Near the tip of each fork of our pallet truck a small roller helps the fork over sills and pallet boards. Please design the lug that holds it; 400 a year.

Measure from the roller's axis, which runs crosswise. The underside of the fork's nose plate, 6 mm S355, is 37 mm above it. The roller is 50 mm across and 24 mm wide. It turns on a shoulder screw with a 12 mm shoulder, 25 mm long, and an M10 thread 16 mm long. The lug stands on one side of the roller only, against the screw's shoulder.

The lug must stay at least 5 mm above the roller's lowest point. The unladen fork end weighs less than 100 kg, so count on 1 kN upward on one roller, with knocks from in front. Floors are dry concrete.

One-sided support means that the lug holds the screw's thread and also takes the roller's offset, so it needs thickness more than width. I use 15 mm S355, the fork's own steel, laser-cut, tapped M10 and welded under the nose plate. The 16 mm thread fills the whole plate and comes 1 mm through.

Round the thread the plate has a 14 mm radius. Its lower edge therefore lies 11 mm above the roller's lowest point, and the roller always touches first. Straight flanks widen to a 48 mm foot at the nose plate, equal ahead and behind, which gives the weld length against knocks.

The roller's middle is about 20 mm from the lug's, so 1 kN bends the foot sideways with 20 N m. On 48 × 15 mm (1,800 mm³) that is 11 MPa.

The lug is powder coated together with the fork.

CAD program (CadQuery, mm):

```python
"""Exit lug, seen from the side: x runs toward the fork's tip, y up from the floor with the forks lowered. The roller's axis is at EXIT_AT, not at the origin."""

import math
import cadquery as cq

FORK_TOP = 85
FORK_T = 6
FORK_UNDER = FORK_TOP - FORK_T
EXIT_AT = (1680, 42)
EXIT_LUG_T = 15

LUG_R = 14
HALF_WIDTH = 24
RISE = FORK_UNDER - EXIT_AT[1]


def polar(radius, angle):
    return radius * math.cos(math.radians(angle)), radius * math.sin(math.radians(angle))


# where the straight flanks leave the round end, measured from the roller's axis
normal = math.degrees(math.atan2(RISE, HALF_WIDTH) - math.acos(LUG_R / math.hypot(HALF_WIDTH, RISE)))
tx, ty = polar(LUG_R, normal)

lug = (
    cq.Workplane("XY", origin=(*EXIT_AT, 0))
    .moveTo(-tx, ty)
    .threePointArc((0, -LUG_R), (tx, ty))
    .lineTo(HALF_WIDTH, RISE)
    .lineTo(-HALF_WIDTH, RISE)
    .close()
    .moveTo(0, 0)
    .circle(10 / 2)
    .extrude(EXIT_LUG_T)
)

result = lug
```
